We need a rating and wiring label for the foot of a signal tower, 50,000 a year. It goes round a smooth ABS waist whose radius grows from 22.4 to 22.6 mm going up, a draft of 0.75 degrees. Measured from the mounting shoulder, the rounded heel ends at 3.5 mm and the flare to the full body starts at 15.5 mm; a 1.5 mm inside round leads into that flare from 14.5 mm. The text needs a strip at least 9 mm tall and should read from the front and both sides. The back may stay bare. Expect dust, wiping with oily hands and -20 to +50 °C. No load acts on it, but its edges and ends must not lift.

Polyester film 0.1 mm thick bends easily round a 45 mm waist and stands up to oil and wiping. It is cut with a steel-rule die and held by its own adhesive.

The strip is 11 mm tall and sits from 3.8 to 14.8 mm, clear of the heel. Its top edge runs 0.3 mm onto the start of the upper round, which has risen only 0.03 mm there (0.3² / (2 x 1.5)), so the film still lies down.

It wraps 330 degrees, which is 130 mm at 22.5 mm radius. The remaining 12 mm at the back keeps the ends from overlapping, so there is no raised lap for a hand to catch and no need to match the length closely to the waist.

The label leans with the waist's draft, so it unrolls to an arc, not to a straight strip. Laid level at the front, a straight strip's ends climb 1.2 mm (130² / (8 x 1720)) and bring the top edge to 16 mm, on the flare, where it would lift. The die therefore cuts an arc of 1720 mm radius at mid-height (22.5 / sin 0.75°), its ends 1.2 mm lower than its middle when the strip lies flat with the text upright.

The model, in CadQuery:

```python
"""Label, as wound on the waist. z = 0 is its lower edge, 3.8 mm above the mounting shoulder; the gap, beside +X here, faces the back."""

import cadquery as cq

waist_r = 22.45  # at the label's lower edge
waist_lean = 0.144  # what the draft of 0.75 degrees adds up to the top edge
label_h = 11
label_t = 0.1
label_wrap = 330  # the ends lie at the back

label = (
    cq.Workplane("XZ")
    .moveTo(waist_r, 0)
    .line(label_t, 0)
    .line(waist_lean, label_h)
    .line(-label_t, 0)
    .close()
    .revolve(label_wrap, (0, 0, 0), (0, 1, 0))
)

result = label
```
